This pin joins a drive rod to a casting; one sits in an iron crank, one in an aluminium forearm, so 600 a year.

Take the casting's machined face as datum. The boss behind it is at least 106 mm across and can be recessed. In front, the rod's eye starts at 2 mm. A lip seal runs on a 52 mm diameter from 2 to 9 mm. Two tapered roller bearings follow, bore 40 mm and 19 mm wide, the first from 9 mm, with 8 mm between them. A self-locking M40 × 1.5 nut, 9 mm thick, closes the stack and wants about 4 mm of thread beyond it.

The rod pushes and pulls with up to 47 kN, midway between the bearings. The joint swings all day and must not work loose.

The load acts 32 mm in front of the face, so the pin is a short cantilever with 47 kN × 32 mm = 1.5 kN m at its root.

A single central screw would hold that on a narrow seat. Instead the pin has a flange of 90 × 16 mm, sunk flush in the boss, with six M8 screws on a 70 mm circle. The moment adds at most 4 × 1.5 kN m / (6 × 70 mm) = 14 kN to one screw. The screws are of class 12.9, tightened to about 28 kN each and set with thread locker. Against the side load they grip with only 6 × 28 kN × 0.15 = 25 kN, 22 kN short of the peak. The flange has 0.02 mm of play in its recess; set in dry, it would shift there at each reversal, and so work loose. Its rim is therefore set in retaining compound, which fills the play and lets the recess take the rest. Over the 14 mm of rim between the chamfers that is 22 kN / (90 mm × 14 mm) = 17 MPa, which iron and aluminium both bear easily.

The shaft is solid. Where the 40 mm journal leaves its collar the bending stress is 47 kN × 23 mm / 6,280 mm³ = 172 MPa. No wheel can grind into a sharp corner, and a reversing load would start cracks there. So the corner has a radius of 0.8 mm, which clears the bearing's own corner of 1 mm; the collar's root at the flange, at 109 MPa, has the same. The notch then raises the 172 MPa about 2.4 times, to 410 MPa, while 42CrMo4 of this size yields at 650 MPa. That is at the crank drive's peak torque of 8,000 N m; at its rated 3,300 N m the corner sees 170 MPa, which the steel bears all day. The 52 mm collar serves as seal track and as shoulder for the first bearing.

It is turned, hardened and ground. A relief 3.15 mm wide ends the thread, and the pin stops 68 mm from the face.

The part in OpenSCAD (millimetres):

```openscad
// Drive pin.

$fn = 180;

LEAD_IN = 0.8;  // chamfer on the flange's back edge, which enters the recess first
CLEARANCE = 9;  // for M8
FLANGE_SCREW_SINK = [14.5, 9];
PAST_NUT = 4;  // two full turns of thread and the chamfer stand beyond a nut's friction ring
EYE_GAP = 2;
ROD_BEARING = [40, 68, 19];
ROD_SEAL_ROOM = 7;
CAGE_ROOM = 8;
ROD_NUT = [58, 9];
PIN_COLLAR = 52;
ROOT_R = 0.8;  // at the roots of the collar and of the journal, where a sharp corner would crack; the bearing's own corner is 1
DRIVE_PIN_FLANGE = [90, 16];  // the drive rod pulls with up to 47 kN, so its two pins have a sunk flange
DRIVE_PIN_HOLES = [70, 6];

RELIEF = 3.15;
PIN_SHOULDER = EYE_GAP + ROD_SEAL_ROOM;
PIN_NUT = PIN_SHOULDER + 2 * ROD_BEARING[2] + CAGE_ROOM;
PIN_END = PIN_NUT + ROD_NUT[1] + PAST_NUT;

eps = 0.01;

// A rounded root between a shoulder at height z and a cylinder of radius r.
function root(r, z) = [
    for (k = [0:12])
        let (a = 270 - k * 7.5)
        [r + ROOT_R * (1 + cos(a)), z + ROOT_R * (1 + sin(a))]
];

// A pilot, 0.02 under its bore; retaining compound fills the play.
function pilot_end(bore, start, end = 0) =
    let (fit = bore / 2 - 0.01)
    [[fit - LEAD_IN, start], [fit, start + LEAD_IN], [fit, end]];

// Collar, bearing seat, and the thread for the lock nut with its relief.
function journal(d, collar, shoulder, thread, end) =
    let (r = d / 2)
    concat(
        root(collar / 2, 0),
        [[collar / 2, shoulder - 1], [collar / 2 - 1, shoulder]],
        root(r, shoulder),
        [
            [r, thread - RELIEF], [r - 1.2, thread - RELIEF],
            [r - 1.2, thread], [r, thread],
            [r, end - 1], [r - 1, end]
        ]
    );

// Equal holes on a bolt circle, down from the flange's face.
module drilled(pcd, count, d, depth) {
    for (k = [0:count - 1])
        rotate([0, 0, k * 360 / count])
            translate([pcd / 2, 0, -depth])
                cylinder(d = d, h = depth + eps);
}

module shaft() {
    outside = concat(
        pilot_end(DRIVE_PIN_FLANGE[0], -DRIVE_PIN_FLANGE[1]),
        journal(ROD_BEARING[0], PIN_COLLAR, PIN_SHOULDER, PIN_NUT - 1, PIN_END)
    );
    rotate_extrude()
        polygon(concat([[0, -DRIVE_PIN_FLANGE[1]]], outside, [[0, PIN_END]]));
}

difference() {
    shaft();
    drilled(DRIVE_PIN_HOLES[0], DRIVE_PIN_HOLES[1], CLEARANCE, DRIVE_PIN_FLANGE[1] + eps);
    drilled(DRIVE_PIN_HOLES[0], DRIVE_PIN_HOLES[1], FLANGE_SCREW_SINK[0], FLANGE_SCREW_SINK[1]);
}
```
